- Horizontal support between a saddle on the base and the first joint of a small robot arm.
- Datum: the joint's output face, z = 0. The base lies toward −z.
- Joint: a disc Ø57 with sixteen M2.5 threads on Ø52, a recess Ø38 × 2.5 deep, and a Ø2.5 dowel hole on Ø30. One thread lies straight down; the dowel hole is 105° from it, counter-clockwise seen from the joint.
- In the recess, screw heads stand 0.5 mm proud of the output face within Ø22.5.
- Saddle: a Ø40 cradle from z = −15 to −52, with a stop face at z = −15. Three M4 screws enter from below at z = −21.5, −32 and −42.5, reaching 6.5 mm in.
- Launch: 670 N sideways, 90 mm beyond the output face. Drive: 14 N·m about the axis.
- Vacuum.
- 3 a year.

Everything here is round about one axis, so the barrel is turned from 7075-T6 bar and then drilled.

The wall follows from the M4 screws. With a Ø25 bore in the Ø40 body it is 7.5 mm thick, which takes their 6.5 mm of thread. The bore also clears the joint's screw heads. A 3 mm floor closes the far end, and a Ø1.5 hole lets the trapped air out in vacuum.

A Ø46 collar ends at z = −15 and bears on the saddle's stop face. At the joint, a Ø60 flange, 3 mm thick, takes the sixteen screws. A spigot 2.3 mm high centres it in the 2.5 mm recess without touching bottom, so the flange seats first.

At launch the bending at the saddle's edge is 670 × 0.105 = 70 N·m. The Ø40/25 section has a modulus of 5,320 mm³, so the stress is 13 MPa.

CAD program (CadQuery, mm):

```python
"""Base barrel. z = 0 is the joint's output face, +z points into the joint and +x down to the saddle."""

import math
import cadquery as cq

ARM_Y = 42  # middle plane of the arm, in the whole product's frame
J1_TO_J2 = 90  # from the first joint's output face to the second joint's axis
J1_Y = ARM_Y - J1_TO_J2
CLEAR = {2: 2.4, 2.5: 2.9, 3: 3.4, 4: 4.5}
PILOT_PLAY = 0.04  # comes off each spigot
LEAD_IN = 0.3
DOWEL_TIGHT = 2.48
DOWEL_DEPTH = 5
DISC_PCD, DISC_N = 52, 16
OUTPUT_PILOT_R = 19
SPIGOT_H = 2.3
OUTPUT_PCD = 30
OUTPUT_DOWEL_AT = 105
VENT_D = 1.5
FOOT_Y = -77.5
SEAM = 0.5
BARREL_R, BARREL_L, BARREL_COLLAR_R, BARREL_COLLAR_L, BARREL_FLANGE_R, BARREL_FLANGE_T = 20, 51, 23, 15, 30, 3
BARREL_BORE_R, BARREL_END_T, BARREL_VENT_Z = 12.5, 3, -9
POST_SCREWS = [(0, y) for y in (-13, -2.5, 8)]


def polar(r, angle):
    return r * math.cos(math.radians(angle)), r * math.sin(math.radians(angle))


def spigot(r):
    return r - PILOT_PLAY / 2


OUTPUT_DOWEL = [polar(OUTPUT_PCD / 2, OUTPUT_DOWEL_AT)]
BARREL_SCREWS = [(0, FOOT_Y + y - J1_Y) for _, y in POST_SCREWS]

floor = BARREL_END_T - BARREL_L
top = cq.Workplane("XY", origin=(0, 0, SPIGOT_H))

tube = cq.Workplane("XY").circle(BARREL_R).extrude(-BARREL_L).faces("<Z").edges().chamfer(SEAM)
collar = cq.Workplane("XY").circle(BARREL_COLLAR_R).extrude(-BARREL_COLLAR_L).faces("<Z").edges().chamfer(SEAM)
flange = cq.Workplane("XY").circle(BARREL_FLANGE_R).extrude(-BARREL_FLANGE_T).edges("%CIRCLE").chamfer(LEAD_IN)
pilot = cq.Workplane("XY").circle(spigot(OUTPUT_PILOT_R)).extrude(SPIGOT_H)

barrel = (
    tube.union(collar).union(flange).union(pilot)
    .copyWorkplane(top).circle(BARREL_BORE_R).cutBlind(floor - SPIGOT_H)
    .faces(">Z").edges().chamfer(LEAD_IN)
)
barrel = (
    barrel
    .copyWorkplane(cq.Workplane("XY"))
    .polarArray(DISC_PCD / 2, 0, 360, DISC_N).circle(CLEAR[2.5] / 2).cutBlind(-BARREL_FLANGE_T)
    .copyWorkplane(top)
    .pushPoints(OUTPUT_DOWEL).circle(DOWEL_TIGHT / 2).cutBlind(-DOWEL_DEPTH)
    .copyWorkplane(cq.Workplane("YZ"))
    .pushPoints(BARREL_SCREWS).circle(4 / 2).cutBlind(BARREL_R)
    .copyWorkplane(cq.Workplane("YZ"))
    .pushPoints([(0, BARREL_VENT_Z)]).circle(VENT_D / 2).cutBlind(BARREL_COLLAR_R)
)

result = barrel
```
